- Job: brake the swinging arm of a belt tensioner by rubbing on its skirt, with a force that the main spring supplies.
- Datum: the pivot axis, and the floor that the part stands on.
- Skirt: aluminium, outside radius 26.4 mm at its lower edge, 2.7 mm above the floor, and 1° wider upward. It swings 40°.
- Spring: 7 mm wire on 33 mm mean radius. Its centre is 7.8 mm above the floor at the part's middle, and the coil, which is left-hand, rises 7.5 mm a turn. It pushes inward with 1,400 N in normal running and 2,040 N at full lift.
- Base: two keys, 40.6 mm apart and 2 mm high; a kerb of 18.9 mm outside radius between them; a 2 mm step up at radius 31.8.
- Greased, -30 to 110 °C, damp air.
- 100,000 pieces a year.

The piece slides on aluminium under load and must be cheap to shape, so it is injection moulded in PA6.

- The rubbing face is about 40 mm wide and 9 mm high: 1,400 / 367 = 3.8 MPa in normal running, 5.6 at full lift.
- The wire lies in a round seat in the back, moulded by a slide and sloped like the coil. It presses near the middle of the rubbing face, so the shoe does not tip. A second hollow clears the next turn by 0.9 mm.
- The foot is 2 mm thick and passes under the skirt. At 40.0 mm wide it has 0.3 mm a side between the keys, for swelling.
- The foot starts at radius 19.5, so the face can wear 0.6 mm before the foot meets the kerb.
- A 1 mm lead-in at the top guides the skirt in at assembly.

The part in FreeCAD (millimetres):

```python
"""Damper shoe. The rear coil lies in its seat and presses it on the arm's skirt. Its foot lies between two keys of the base."""

import FreeCAD as App
import Part
from FreeCAD import Vector
from math import degrees, pi, radians, tan

FLOOR_Z = 4
LEDGE_Z = 6
ROOF_Z = 40
SKIRT_R = 27
SKIRT_Z = LEDGE_Z + 0.7
WIRE_D = 7
COIL_R = 33
COILS = 3.6
HOOK_BEND = 70
SPRING_Z = LEDGE_Z + WIRE_D / 2
PITCH = (ROOF_Z - LEDGE_Z - WIRE_D) / COILS
SHOE_W = 40
SHOE_R = 31.2
FOOT_R = 19.5
SHOE_LEAD = 1
BEARS_AT = 180 - HOOK_BEND  # the coil bears inward this many degrees from the rear hook
BEARS_Z = SPRING_Z + PITCH * BEARS_AT / 360
SHOE_TOP = 2 * BEARS_Z - SKIRT_Z


def lean(height, angle):
    return height * tan(radians(angle))


def skirt_r(z):
    return SKIRT_R - lean(ROOF_Z - z, 1)


height, foot, seat = SHOE_TOP - FLOOR_Z, LEDGE_Z - FLOOR_Z, BEARS_Z - FLOOR_Z

# The ring, rounded at its outer top edge and where the rubbing face meets the foot
profile = [(FOOT_R, 0), (SHOE_R + lean(height, 1), 0), (SHOE_R, height), (skirt_r(SHOE_TOP) + SHOE_LEAD, height),
           (skirt_r(SHOE_TOP - SHOE_LEAD), height - SHOE_LEAD), (skirt_r(LEDGE_Z), foot), (FOOT_R + 0.1, foot)]
points = [Vector(-r, 0, z) for r, z in profile]  # drawn at the back, so the seam stays off the shoe
ring = Part.Face(Part.makePolygon(points + points[:1])).revolve(Vector(0, 0, 0), Vector(0, 0, 1), 360)
rounded = [
    edge for edge in ring.Edges
    if isinstance(edge.Curve, Part.Circle)
    and min(abs(edge.Curve.Radius - r) for r in (skirt_r(LEDGE_Z), SHOE_R)) < 1e-5
]
shoe = ring.makeFillet(0.5, rounded)

# The block that bounds the shoe, a little taller than the ring
core = Part.makePlane(COIL_R - 2 * 0.5, SHOE_W - 2 * 0.5, Vector(FOOT_R / 2 + 0.5, -SHOE_W / 2 + 0.5, 0))
bottom = core.makeOffset2D(0.5).Wires[0]
top = core.makeOffset2D(0.5 - lean(height + 1, 0.5)).Wires[0].translated(Vector(0, 0, height + 1))
block = Part.makeLoft([bottom, top], True, True)
shoe = shoe.common(block)

# The seat, and room for the next turn, both at the slope of the coil
for turn, room in ((0, 0), (1, 0.9)):
    coil = Part.makeTorus(COIL_R, WIRE_D / 2 + room)
    coil.rotate(Vector(0, 0, 0), Vector(0, 0, 1), 180)
    coil.rotate(Vector(0, 0, 0), Vector(1, 0, 0), -1.06 * degrees(PITCH / (2 * pi * COIL_R)))
    coil.translate(Vector(0, 0, seat + turn * PITCH))
    shoe = shoe.cut(coil)

result = shoe
Part.show(result)
```
